Where a lead enters a sealed instrument housing, this sleeve holds it and passes any pull to the wall. Depths are from the port's floor, which lies 11 mm inside the wall's outer face.
- Grip a lead 5 mm in diameter: on one side a coated steel hose, on the other a screened cable whose screen must be joined to the housing. A collimator 4 mm in diameter passes through first.
- Sit on the floor of a 9 mm bore. A hollow nut with a 6.5 mm hole and a threaded part 6.8 mm long clamps it there; the nut's head mustn't touch the wall.
- Carry a 6 x 1 mm O-ring into a seat 7.5 mm wide and 2.7 mm deep, whose first 1 mm is a tapered mouth. A 6.1 mm hole leads on to the cavity, 4 mm below the floor.
- Bear a 10 N tug in any direction.
- Splashes (IP54), 15 to 30 °C.
- Each instrument has two: 400 a year.

The sleeve is crimped on its lead, and that decides the material. C260 brass is ductile enough to close on the lead without cracking, and it conducts, so the cable's screen reaches the housing through the sleeve, provided the port's floor is masked when the housing is anodised. It is turned, tumbled and nickel-plated.

The bore is 5.2 mm, which slides over the lead, and the barrel is 6 mm outside. The 0.4 mm wall is thin enough to crimp. A 10 N sideways tug at the mouth, 8.5 mm from the flange, gives 85 N mm on a section modulus of 9.2 mm³, or about 9 N/mm².

The flange is 8.8 mm across, to drop into the 9 mm bore, and 4.5 mm thick. With the nut's 6.8 mm that makes 11.3 mm, so the nut's head stays 0.3 mm off the wall and all its force goes into the flange.

Below the flange a step, 7.3 mm wide and 1.2 mm long, pushes the O-ring past the tapered mouth and keeps it in the straight part. There the 6 mm spigot squeezes it 25%.

CAD program (CadQuery, mm):

```python
"""Crimp sleeve. Its outer barrel is crimped on the hose, or on the signal lead's jacket and folded-back screen, with sealant at the mouth only."""

import cadquery as cq

SMALL_BREAK = 0.15
HEAD_L = 98
CAVITY_L = 68
LEAD_D = 5
GLAND_DEPTH = 11
NUT_HEAD_T = 2
NUT_L = 6.8
NUT_GAP = 0.3  # under its head, so that the nut clamps the crimp sleeve's flange on the port's floor
CRIMP_D, CRIMP_FLANGE_D, CRIMP_BORE = 6, 8.8, LEAD_D + 0.2  # as it slides on, before crimping
CRIMP_FLANGE_T, CRIMP_OUT, CRIMP_IN = GLAND_DEPTH + NUT_GAP - NUT_L, GLAND_DEPTH + NUT_HEAD_T, (HEAD_L - CAVITY_L) / 2 - GLAND_DEPTH
SEAL_SEAT_DEPTH = 2.7
SEAL_GROOVE_W = 1.5
CRIMP_STEP_D, CRIMP_STEP_L = 7.3, SEAL_SEAT_DEPTH - SEAL_GROOVE_W  # pushes the O-ring past the lead-in

sleeve = (
    cq.Workplane("XY")
    .circle(CRIMP_D / 2)
    .extrude(-CRIMP_IN)
    .faces("<Z")
    .edges()
    .chamfer(SMALL_BREAK)
    .union(cq.Workplane("XY").circle(CRIMP_STEP_D / 2).extrude(-CRIMP_STEP_L))
    .union(cq.Workplane("XY").circle(CRIMP_FLANGE_D / 2).extrude(CRIMP_FLANGE_T))
    .union(cq.Workplane("XY").circle(CRIMP_D / 2).extrude(CRIMP_OUT))
    .faces(">Z")
    .workplane(origin=(0, 0, CRIMP_OUT))
    .cskHole(CRIMP_BORE, CRIMP_BORE + 2 * SMALL_BREAK, 90)
)

result = sleeve
```
